This axle joins a small drive wheel to the last gear of its train, in a floor robot that weighs 3.5 kg. Volume: 600,000 a year.

Lengths run from the gear side of the first bearing toward the wheel.
- Two 686 bearings, bore 6 mm, at 0 to 5 and 6.2 to 11.2 mm.
- On the other side of zero, an acetal gear with a 6.06 mm bore and a hexagonal pocket, 8.04 mm across flats, from -2 to -5.8 mm. The gear case backs the axle at -5.65 mm.
- A plastic wheel whose hub begins at 11.2 mm. Its bore is 5.42 mm and true from 14 to 21 mm; nothing may stand out beyond 21 mm.

The train can stall at 0.98 N m. The worst load is 35 N on the tyre, 12 mm from zero. The tip has to go through the bearings' bores before the seat reaches them, without scraping. Floors may be wet.

Torque must pass from acetal into steel and on into a plastic wheel, in a part made by the hundred thousand. Cold heading forms the head and shank in one piece from C10C steel, with no bar turned away. The tip is then knurled, the whole axle zinc plated against the wet, and the bearing seat ground last.

The head is a hexagon 8 mm across flats and 3.5 mm long. At stall its flats press on the acetal with a peak of 980 / (2 x 3.5 x 2.31²) = 26 MPa, which acetal bears.

The seat is 6 mm across and runs through both bearings. Over the last 0.5 mm it tapers to a 5.5 mm tip, which slips through the rings and then grips the wheel's bore by 0.08 mm. A 0.4 mm chamfer starts it. Torsion in the tip is 16 x 980 / (π x 5.5³) = 30 MPa at stall, so 5.5 mm is ample.

The model, in OpenSCAD:

```openscad
// Axle. The brief's zero, the gear side of the first bearing, is at z = 2; the wheel lies toward -z.

$fn = 96;
eps = 0.01;

// the knurled tip passes through the bearings
AXLE_D = 6;
AXLE_TIP_D = 5.5;
AXLE_HEX = 8;
AXLE_HEAD = [4, 7.5];
AXLE_END = -18.5;
AXLE_CHAMFER = 0.4;
WHEEL_BEARINGS = [-3, -9.2];

module hexagon(across_flats) {
    circle(r = across_flats / sqrt(3), $fn = 6);
}

module axle() {
    step = WHEEL_BEARINGS[1];

    translate([0, 0, AXLE_HEAD[0]])
        linear_extrude(AXLE_HEAD[1] - AXLE_HEAD[0])
            hexagon(AXLE_HEX);

    // A profile of (radius, z), sunk into the head by eps
    rotate_extrude()
        polygon([
            [0, AXLE_HEAD[0] + eps],
            [0, AXLE_END],
            [AXLE_TIP_D / 2 - AXLE_CHAMFER, AXLE_END],
            [AXLE_TIP_D / 2, AXLE_END + AXLE_CHAMFER],
            [AXLE_TIP_D / 2, step],
            [AXLE_D / 2, step + 0.5],
            [AXLE_D / 2, AXLE_HEAD[0] + eps]
        ]);
}

axle();
```
